- Job: short shaft on the crank of a robot's elbow drive. Through a ball bearing it lets crank and lower arm support each other.
- Datum: the crank's machined inner face, positive toward the lower arm.
- Crank: an iron casting nearly 900 mm long, with a Ø80 bore 26 deep.
- Bearing: 100 × 180 × 34 deep-groove ball bearing, its near side at 4. The outer ring floats in the lower arm, so this end sees no thrust to speak of.
- Load: up to 75 kN across the bearing in an emergency stop, an estimate still to be tested.
- Once crank and arm are together, the far side of the bearing can still be reached, through the open gap in the arm's hub, at least 98 mm wide.
- 600 a year.

A journal cast on the crank would mean swinging a 900 mm casting to grind one seat. A separate stub is ground on its own, in 42CrMo4, and pressed in.

The Ø80 spigot is 25 long and 0.12 mm over size. With no thrust to hold, the press fit needs no screw, but it must keep the load from tipping the stub out of its bore. A Ø112 collar, 4 thick, seats on the crank's face and stops the bearing's inner ring. The journal is Ø100, slightly over size for a tight ring, and as long as the bearing is wide.

The load acts 21 mm from the crank's face, so 75 kN gives 1.58 kN·m there. The spigot has a Ø50 bore right through, and still sees only about 37 MPa in bending. The stub's own section is therefore much stronger than the joint needs; the bearing sets its size.

The press fit is the weak spot, and sets how far the spigot is over size. 0.07 mm would give about 48 MPa over 23 mm of contact, and at a friction of 0.12 a grip of 33 kN. About the collar's edge, 55 mm out, that holds 1.8 kN·m. In a bore at the wide end of H7 only 0.04 mm would be left, which holds 1.05 kN·m, a third short of the 1.58 needed. With 0.12 mm at least 0.09 is left, which holds 2.3 kN·m. At the tight end of H7 the pressure is 82 MPa. It squeezes the steel at the Ø50 bore to about 270 MPa, half the yield of tempered 42CrMo4, and stretches the crank's iron round the spigot to about 100 MPa, which it bears too.

CAD program (OpenSCAD, mm):

```openscad
// Crank stub.

$fn = 180;

LEAD = 1;
SEAT_OVER = 0.016;
CRANK_BEARING_BORE = 100;  // 6220
CRANK_BEARING_WIDTH = 34;

// The spigot is so far over size that its grip keeps the stub from tipping out of an H7 bore
SPIGOT_D = 80 + 0.12;
COLLAR_D = 112;
SEAT_D = CRANK_BEARING_BORE + SEAT_OVER;
BORE_D = 50;

LOW = -25;
COLLAR_TOP = 4;
HIGH = COLLAR_TOP + CRANK_BEARING_WIDTH;

// Profile of the turned piece as (radius, z), with every outer corner chamfered
module crank_stub_profile() {
    spigot = SPIGOT_D / 2;
    collar = COLLAR_D / 2;
    seat = SEAT_D / 2;
    bore = BORE_D / 2;

    polygon([
        // spigot
        [spigot - LEAD, LOW],
        [spigot, LOW + LEAD],
        [spigot, 0],
        // collar
        [collar - LEAD, 0],
        [collar, LEAD],
        [collar, COLLAR_TOP - LEAD],
        [collar - LEAD, COLLAR_TOP],
        // bearing seat
        [seat, COLLAR_TOP],
        [seat, HIGH - LEAD],
        [seat - LEAD, HIGH],
        // bore
        [bore + LEAD, HIGH],
        [bore, HIGH - LEAD],
        [bore, LOW + LEAD],
        [bore + LEAD, LOW]
    ]);
}

rotate_extrude()
    crank_stub_profile();
```
